Route an oil line from a manifold in the gripper's crossmember to a coupling in its arm: 15 l/min, 210 bar, tested at 315.

Datum: x rearward from the claw pivots, y from the centreline toward this arm, z from the middle plane.
- Start: a socket 8.1 mm wide and 8 mm deep, mouth at (−41.5, 22, 49), facing the arm. The pipe is brazed into it.
- End: a cutting-ring coupling for 8 mm pipe on the axis y = 330, z = −32. The pipe enters rearward, stops at x = 90.5 and must be straight for its last 30 mm, for nut and ring.

In the way: a pillar out to y = 132 from x = 15 rearward, and a claw hub of 43 mm radius round (0, 200). Beyond the hub the claw's lever sweeps below with its top at z = 36, under a plate at z = 50. The upper main bolt's head, at y = 105, reaches up to z = 43 and forward to x = −1. The closing line's pipe, also 8 mm thick, runs alongside: from (−52.5, 22, 49) by way of (−52.5, 118.5, 49), (52, 175, 44), (44, 341, 43) and (44, 341, −2), then rearward. Nothing may touch. 400 a year.

The tight place is over the lever: 14 mm between its top and the plate. An 8 mm pipe at z = 43 to 44 leaves about 3 mm on each side. It must hold that gap by itself, so it is steel tube and no hose.

From the socket the pipe runs outward to y = 112, then slants back between pillar and hub, 5 mm off the pillar and 3 mm off the closing pipe. At x = 63 it turns outward over the lever, and at y = 330 it drops to the coupling's height. On the way down it leans 18 mm forward. Without that lean the last straight would be too short; with it, 30 mm remain after the bend.

All four bends have a 16 mm radius, twice the pipe's diameter, so one bending tool makes them. The 1.5 mm wall sees about 72 MPa at its bore under 315 bar, which mild steel carries easily. The 5 mm bore makes the oil fast, 13 m/s, so the pressure loss needs a test.

The part in FreeCAD (millimetres):

```python
"""Twin open pipe. The brief's datum, but with y the other way: this arm lies at negative y."""

import math

import FreeCAD as App
import Part
from FreeCAD import Vector

PORT_Z = {"close": -3, "open": 28}  # z of the ports on the arm's cylinder, to which hoses lead on; at negative y the cylinder is turned over
MANIFOLD_Y = 22
GALLERY_X, GALLERY_Z = {"close": -52.5, "open": -41.5}, 49
LINE_D = 8
LINE_WALL = 1.5
LINE_R = 16
LINE_SOCKET_L = 8
LINE_WAYS = {"close": (118.5, (52, 175, 44)), "open": (112, (63, 168.5, 44))}
LINE_DROPS = {("close", 1): ((39, 344, 43), 25), ("open", 1): ((60, 328, 44), 32), ("close", -1): ((44, 341, 43), 44), ("open", -1): ((58, 330, 43), 40)}
PORT_SEAT_DEPTH = 0.5
HOSE_BLOCK_X = 105
HOSE_PORTS = [(341, -2), (330, -32)]  # y, z
COUPLING_SEAT = 15


def sided(points, side):
    return [(u, side * v, *rest) for u, v, *rest in points]


def rounded_path(points, radius):
    """A wire through the points, with an arc of the radius at each inner one."""
    edges = []
    start = points[0]
    for before, corner, after in zip(points, points[1:], points[2:]):
        back = (before - corner).normalize()
        ahead = (after - corner).normalize()
        half = back.getAngle(ahead) / 2
        setback = radius / math.tan(half)
        arc_start = corner + back * setback
        arc_end = corner + ahead * setback
        arc_middle = corner + (back + ahead).normalize() * (radius / math.sin(half) - radius)
        edges.append(Part.LineSegment(start, arc_start).toShape())
        edges.append(Part.Arc(arc_start, arc_middle, arc_end).toShape())
        start = arc_end
    edges.append(Part.LineSegment(start, points[-1]).toShape())
    return Part.Wire(edges)


def bent_pipe(points, d, wall, radius):
    points = [Vector(*p) for p in points]
    path = rounded_path(points, radius)

    def swept(r):
        profile = Part.Wire(Part.Circle(points[0], points[1] - points[0], r).toShape())
        return path.makePipeShell([profile], True, False)

    return swept(d / 2).cut(swept(d / 2 - wall))


def hose_port(line, side):
    """y and z of a line's port in a hose block: the upper one serves whichever of the cylinder's ports is the upper on that side."""
    y, z = HOSE_PORTS[side * PORT_Z[line] < 0]
    return side * y, z


def arm_line(line, side):
    """From the manifold, over the main bolts, behind the hub, over the lever and down to the hose block."""
    x, (knee, turn), (drop, foot_x), (y, z) = GALLERY_X[line], LINE_WAYS[line], LINE_DROPS[line, side], hose_port(line, side)
    inner = sided([(x, MANIFOLD_Y - LINE_SOCKET_L, GALLERY_Z), (x, knee, GALLERY_Z), turn, drop], side)
    return [*inner, (foot_x, y, z), (HOSE_BLOCK_X + PORT_SEAT_DEPTH - COUPLING_SEAT, y, z)]


points = arm_line("open", -1)

result = bent_pipe(points, LINE_D, LINE_WALL, LINE_R)
Part.show(result)
```
